This part closes the front of a servo motor, carries the whole motor (18 kg) on a machine and holds the front bearing. Measured rearward from the mounting face, the machine offers a 130 mm pilot bore and four M10 cap screws on a 165 mm circle at 45°, inserted from the rear. A floating bearing, 72 mm outside, lies at 14 to 31 mm; a 3 mm wave spring and a 72 x 2.5 circlip lie before it. At 35 mm the stator stack begins, 155 mm square, with four recesses on its diagonals: 14.6 wide, 2 deep, out to 139 mm diameter. Four M8 screws on a 154 mm circle, at 65° and quarter turns, come through it and reach forward to 15 mm. The winding head fills radii 45.5 to 64 from 13 mm on. The bearing brings 1,805 N radially, the stack 50 Nm. 10,000 are needed a year.

Flange, bearing seat and stator joint belong in one piece, since their alignment sets the air gap. At this volume it is die-cast in A380; flange face, pilot and bearing seat are then turned in one chucking.

The bearing hub reaches back inside the winding head to 33 mm. It is 81 mm across at its end, which leaves 4.5 mm of wall round the 72.02 mm seat and almost 5 mm to the winding. Eight ribs stiffen the floor round it.

The flange is 13 mm thick. Behind it the body's corners fall back in two 30° facets, so that the M10 heads pass. Pockets beside the fixing holes thin the flange to 5 mm and keep the casting even.

Four lugs, 1.8 mm proud, enter the stack's recesses and centre it; turned to 138.9 mm, they have 0.1 mm play. The M8 threads lie in 14 mm bosses, are 22.5 mm deep and stay blind, so nothing leaks through the flange.

CAD program (FreeCAD, mm):

```python
"""Front shield."""

import math
import FreeCAD as App
import Part
from FreeCAD import Vector

FRAME = 155
HALF = FRAME / 2
FLAT = 74
FACET = 30
EDGE_R, CREASE_R = 7, 8
WALL = 4
DRAFT, CORE_DRAFT, HOLE_DRAFT = 0.6, 1.1, 3
STOCK = 0.5  # left on the castings for machining
SEAM = 0.5  # edge break at the joints
STACK_X = 35
SCREW_CIRCLE = 154
TIE_ANGLE = 65
TAP_DRILL = {2.5: 2.05, 4: 3.3, 5: 4.2, 8: 6.8, 12: 10.2}
DRILL_POINT = 140
MOUTH = 0.3  # chamfer at the mouth of a tapped hole
LUG_D, LUG_BORE, LUG_WIDTH, LUG_HEIGHT, LUG_PLAY = 139, 133, 14, 1.8, 0.1
LUG_ROOT, LUG_FLUTE = 71.8, 6.4  # where a lug's rib ends inside the wall, and the flute that cores it out
FLANGE_T, FLANGE_D, FLANGE_R = 13, 188, 4
BOLT_CIRCLE, BOLT_HOLE = 165, 11
PILOT_D, PILOT_HEIGHT, PILOT_BORE = 130, 3.5, 119
RECESS_Z, NOSE_D = 2.5, 81
FRONT_FLOOR_Z, FRONT_HUB_Z, FRONT_HUB_D = 6, 33, 81
RIBS, RIB_W, RIB_H = 8, 3, 4
TIE_BOSS_D = 14
FLANGE_WEB = 5  # under the pockets in the flange's back, beside each fixing hole
FLANGE_POCKET = [(74, 39.2, 1.5), (74, 51.5, 2), (68.5, 57, 2), (64, 51, 6), (55, 50.2, 0.9)]
TIE_CORE = (5, 26)  # the cored hole that the drill opens, and its depth
TIE_THREAD = (8, 22.5, 26.5)  # size, depth of thread, depth of drilling
FRONT_BEARING_X = 14
FRONT_SEAT_D = 72.02
BORE_CLIP = (75, 2.65, 2.5)  # DIN 472 72 x 2.5: groove, its width, ring
SPRING_GAP = 3
BORE_CLIP_X = FRONT_BEARING_X - SPRING_GAP

ORIGIN = Vector(0, 0, 0)
X_DIR, Y_DIR, Z_DIR = Vector(1, 0, 0), Vector(0, 1, 0), Vector(0, 0, 1)


def polar(radius, degrees):
    return radius * math.cos(math.radians(degrees)), radius * math.sin(math.radians(degrees))


def rise(length, degrees):
    return length * math.tan(math.radians(degrees))


def swung(corners, degrees):
    """Corners (x, y) or (x, y, radius), turned about the axis."""
    c, s = polar(1, degrees)
    return [(x * c - y * s, x * s + y * c, *radius) for x, y, *radius in corners]


def swapped(corners):
    """Corners mirrored about the diagonal."""
    return [(y, x, *radius) for x, y, *radius in reversed(corners)]


def around(corners, count=4):
    return [corner for k in range(count) for corner in swung(corners, k * 360 / count)]


def shrunk(corners, inset):
    """Corners of an anticlockwise profile, moved inwards together with their radii."""
    moved = []
    for i, (x, y, *radius) in enumerate(corners):
        before, after = corners[i - 1], corners[(i + 1) % len(corners)]
        a = Vector(x - before[0], y - before[1], 0).normalize()
        b = Vector(after[0] - x, after[1] - y, 0).normalize()
        turn = a.x * b.y - a.y * b.x
        shift = (b - a) * (inset / turn)
        moved.append((x + shift.x, y + shift.y, *[r - math.copysign(inset, turn) for r in radius]))
    return moved


TIE_HOLES = around([polar(SCREW_CIRCLE / 2, TIE_ANGLE)])
BOLT_HOLES = around([polar(BOLT_CIRCLE / 2, 45)])
FACET_REACH = HALF * math.sin(math.radians(FACET)) + FLAT / 2 * math.cos(math.radians(FACET))


def wire_of(corners, origin=ORIGIN, up=Y_DIR):
    """A closed wire through corners (x, y) or (x, y, radius)."""
    points = [origin + X_DIR * c[0] + up * c[1] for c in corners]
    bends = []
    for i, p in enumerate(points):
        radius = corners[i][2] if len(corners[i]) > 2 else 0
        if not radius:
            bends.append((p, None, p))
            continue
        u = (points[i - 1] - p).normalize()
        v = (points[(i + 1) % len(points)] - p).normalize()
        half = u.getAngle(v) / 2
        reach = radius / math.tan(half)
        middle = p + (u + v).normalize() * (radius / math.sin(half) - radius)
        bends.append((p + u * reach, middle, p + v * reach))
    edges = []
    for i, (start, middle, end) in enumerate(bends):
        if middle is not None:
            edges.append(Part.Arc(start, middle, end).toShape())
        edges.append(Part.LineSegment(end, bends[(i + 1) % len(bends)][0]).toShape())
    return Part.Wire(edges)


def revolved(corners):
    """A solid from a half section through corners (radius, z), revolved about z."""
    return Part.Face(wire_of(corners, up=Z_DIR)).revolve(ORIGIN, Z_DIR, 360)


def level(corners, z):
    return wire_of(corners, Vector(0, 0, z))


def loft(sections):
    return Part.makeLoft(sections, True, True)


def on_facet(reach, x):
    return (reach - x * math.sin(math.radians(FACET))) / math.cos(math.radians(FACET))


def crease(reach, radius):
    at = reach / sum(polar(1, FACET))
    return at, at, radius


def outline(inset=0, edge=EDGE_R):
    """The motor's section: a square whose corners are relieved for the fixing screws."""
    half, reach = HALF - inset, FACET_REACH - inset
    flat = on_facet(reach, half)
    return around([(half, -flat, edge - inset), (half, flat, edge - inset), crease(reach, CREASE_R + inset)])


def shell_room(depth):
    """The inside of a plain wall, that far from its open end."""
    return outline(WALL + rise(depth, CORE_DRAFT), EDGE_R + WALL)


def flange_outline(inset):
    half, radius = HALF - inset, FLANGE_D / 2 - inset
    flat = math.sqrt(radius ** 2 - half ** 2)
    return around([(half, -flat, FLANGE_R - inset), (half, flat, FLANGE_R - inset)])


def lug_rib(mouth, foot, way):
    """A fluted rib in a crease, from its foot to the open end, where it stands proud as a lug."""
    def section(z, taper):
        inner, half = LUG_BORE / 2 + LUG_PLAY - taper, LUG_WIDTH / 2 + taper
        side = [(LUG_ROOT, half), (inner, half, 1), (inner, LUG_FLUTE / 2 - taper, 0.8), (LUG_ROOT - 1.5 - taper, LUG_FLUTE / 2 - taper, 1.5)]
        return level(side + [(x, -y, *r) for x, y, *r in reversed(side)], z)
    tip = mouth + way * (LUG_HEIGHT + STOCK)
    return loft([section(tip, 0), section(mouth + way * STOCK, 0), section(foot, rise(abs(foot - mouth), CORE_DRAFT))])


def lug_facing(z, way):
    """What the lathe takes off a joint that carries lugs."""
    radius, tip, far = (LUG_D - LUG_PLAY) / 2, z + way * LUG_HEIGHT, z + way * 2 * LUG_HEIGHT
    return revolved([(FRAME, z), (radius, z), (radius, tip - way * SEAM), (radius - SEAM, tip), (LUG_BORE / 2 - 1, tip), (LUG_BORE / 2 - 1, far), (FRAME, far)])


def cored(d, start, end, draft=CORE_DRAFT):
    """A cast hole or boss: d at start, and wider by its draft toward end."""
    return revolved([(0, start), (d / 2, start), (d / 2 + rise(abs(end - start), draft), end), (0, end)])


def pocket(corners, mouth, floor, draft=HOLE_DRAFT):
    """A cored pocket or a block, which narrows from its mouth to its floor."""
    return loft([level(corners, mouth), level(shrunk(corners, rise(abs(floor - mouth), draft)), floor)])


def drilled(d, depth, mouth=0):
    """A hole down from z = 0, with the drill's point."""
    corners = [(0, 0), (d / 2 + mouth, 0), (d / 2, -mouth), (d / 2, -depth), (0, -depth - rise(d / 2, 90 - DRILL_POINT / 2))]
    return revolved(list(dict.fromkeys(corners)))


def tapped(size, thread, depth, mouth=MOUTH):
    hole = drilled(TAP_DRILL[size], depth)
    return hole.fuse(revolved([(0, 0), (size / 2 + mouth, 0), (size / 2, -mouth), (size / 2, -thread), (0, -thread)])).removeSplitter()


def placed(shape, points, z=0):
    """Copies of a shape at points (x, y)."""
    return [shape.translated(Vector(x, y, z)) for x, y in points]


def front_shield_casting():
    back = rise(FLANGE_T + STOCK, CORE_DRAFT)
    end = back + rise(STACK_X - FLANGE_T, DRAFT)
    casting = loft([level(flange_outline(0), -STOCK), level(flange_outline(back), FLANGE_T)])
    wall = loft([level(outline(back), FLANGE_T), level(outline(end), STACK_X - SEAM), level(outline(end + SEAM + STOCK), STACK_X + STOCK)])
    casting = casting.fuse(wall).removeSplitter()
    casting = casting.fuse(cored(PILOT_D + 2 * STOCK, -PILOT_HEIGHT - STOCK, 0, HOLE_DRAFT)).removeSplitter()
    # the recess inside the pilot, and the nose round the bearing's bore
    front = -PILOT_HEIGHT - STOCK
    casting = casting.cut(revolved([(PILOT_BORE / 2 + 0.2, front), (PILOT_BORE / 2 - 0.4, RECESS_Z, 2), (NOSE_D / 2 + 0.8, RECESS_Z, 1), (NOSE_D / 2, -STOCK), (0, -STOCK), (0, front)]))
    # the room for the winding head, with bearing hub, ribs, screw bosses and lugs
    depth = STACK_X + STOCK - FRONT_FLOOR_Z
    casting = casting.cut(loft([level(outline(WALL + rise(depth, CORE_DRAFT) + 1.5, EDGE_R + WALL), FRONT_FLOOR_Z), level(shell_room(depth - 1.5), FRONT_FLOOR_Z + 1.5), level(shell_room(0), STACK_X + STOCK)]))
    foot = FRONT_HUB_D / 2 + rise(FRONT_HUB_Z - FRONT_FLOOR_Z, CORE_DRAFT)
    hub = revolved([(0, RECESS_Z + 1), (foot + 3, RECESS_Z + 1), (foot + 3, FRONT_FLOOR_Z), (foot, FRONT_FLOOR_Z, 2), (FRONT_HUB_D / 2, FRONT_HUB_Z, 1), (0, FRONT_HUB_Z)])
    casting = casting.fuse(hub).removeSplitter()
    middle = (FRONT_HUB_D + SCREW_CIRCLE) / 4
    length, width = (SCREW_CIRCLE - FRONT_HUB_D) / 2 + RIB_W, RIB_W + 0.4
    rib = [(middle - length / 2, -width / 2), (middle + length / 2, -width / 2), (middle + length / 2, width / 2), (middle - length / 2, width / 2)]
    ribs = [pocket(swung(rib, TIE_ANGLE + k * 360 / RIBS), FRONT_FLOOR_Z, FRONT_FLOOR_Z + RIB_H, 3) for k in range(RIBS)]
    casting = casting.fuse(ribs).removeSplitter()
    casting = casting.fuse(placed(cored(TIE_BOSS_D, STACK_X + STOCK, FRONT_FLOOR_Z, DRAFT), TIE_HOLES)).removeSplitter()
    lug = lug_rib(STACK_X, FRONT_FLOOR_Z, 1)
    casting = casting.fuse([lug.rotated(ORIGIN, Z_DIR, 45 + k * 90) for k in range(4)]).removeSplitter()
    # cored pockets, bore and holes
    pockets = [pocket(swung(corners, k * 90), FLANGE_T, FLANGE_WEB) for k in range(4) for corners in (FLANGE_POCKET, swapped(FLANGE_POCKET))]
    casting = casting.cut(pockets)
    bore = FRONT_SEAT_D - 4 * STOCK
    casting = casting.cut(cored(bore, FLANGE_T, -STOCK))
    casting = casting.cut(cored(bore, FLANGE_T, FRONT_HUB_Z))
    casting = casting.cut(placed(cored(TIE_CORE[0], STACK_X - TIE_CORE[1], STACK_X + STOCK), TIE_HOLES))
    casting = casting.cut(placed(cored(BOLT_HOLE - 4 * STOCK, -STOCK, FLANGE_T, HOLE_DRAFT), BOLT_HOLES))
    return casting.removeSplitter()


seat, groove, front = FRONT_SEAT_D / 2, BORE_CLIP[0] / 2, -PILOT_HEIGHT
shield = front_shield_casting()
shield = shield.cut(revolved([(FRAME, 0), (PILOT_D / 2, 0), (PILOT_D / 2, front + SEAM), (PILOT_D / 2 - SEAM, front), (PILOT_BORE / 2 - 1, front), (PILOT_BORE / 2 - 1, front - 1), (FRAME, front - 1)]))
shield = shield.cut(revolved([(0, -1), (NOSE_D / 2 + 1, -1), (NOSE_D / 2 + 1, 0), (seat + SEAM, 0), (seat, SEAM), (seat, FRONT_HUB_Z - 1), (seat + 1, FRONT_HUB_Z), (0, FRONT_HUB_Z)]))
shield = shield.cut(Part.makeCylinder(groove, BORE_CLIP[1], Vector(0, 0, BORE_CLIP_X - BORE_CLIP[1])))
shield = shield.cut(lug_facing(STACK_X, 1))
shield = shield.cut(placed(drilled(BOLT_HOLE, FLANGE_T + 1, SEAM).rotated(ORIGIN, X_DIR, 180), BOLT_HOLES))
shield = shield.cut(placed(tapped(*TIE_THREAD), TIE_HOLES, STACK_X))

result = shield.removeSplitter()
Part.show(result)
```
